The door handle of an outdoor cabinet turns a shaft that works the latch inside. Design the bearing that carries this shaft through the door.

All distances are from the door's outer face. The door is 2.66 steel sheet, and you may choose the hole in it. The shaft is 15.9 in diameter, of stainless steel. Outside, a collar of 19 on the shaft has its face 4.3 from the door. Inside, the latch cam's face is 31.2 behind it. The bearing fills the space between collar and cam and limits the shaft's end play to about half a millimetre.

A hand turns it a quarter turn, a few times a year, and may push sideways with 100 N at a grip 80 outside the door. It sees rain and salt, and nobody will oil it. Make 400 a year.

Thin sheet can't hold a shaft square, so the bearing must be long. I use the whole space: 35 mm, from 4 outside the door to 31 inside. That leaves 0.3 at the collar and 0.2 at the cam, 0.5 of end play in all.

The sideways push makes a couple of about 100 × 93.5 = 9350 N·mm. Over two thirds of the length that is 400 N at each end, or about 1.4 MPa on average over the bore. Stainless on stainless can gall, but at this pressure and with so few turns I accept it. The bore is reamed to 16, for 0.1 of clearance.

It is turned from 304 bar, which needs no coating that the shaft would wear off. A 25 barrel passes through the door. A 38 flange, 4 thick, seats on the outer face, covers the hole and gives a rim to weld. Its outer corner is chamfered 1 mm.

The part in OpenSCAD (millimetres):

```openscad
// Latch boss.

$fn = 96;

CAM_Y = 31.2;
BOSS_FLANGE = 4;
SPINDLE_D = 16;

// A body of revolution from [radius, height] corners.
module turned(profile) {
    rotate_extrude() polygon(profile);
}

module latch_boss() {
    turned([
        [SPINDLE_D / 2, -BOSS_FLANGE],
        [18, -BOSS_FLANGE],
        [19, 1 - BOSS_FLANGE],
        [19, 0],
        [12.5, 0],
        [12.5, CAM_Y - 0.2],
        [SPINDLE_D / 2, CAM_Y - 0.2]
    ]);
}

latch_boss();
```
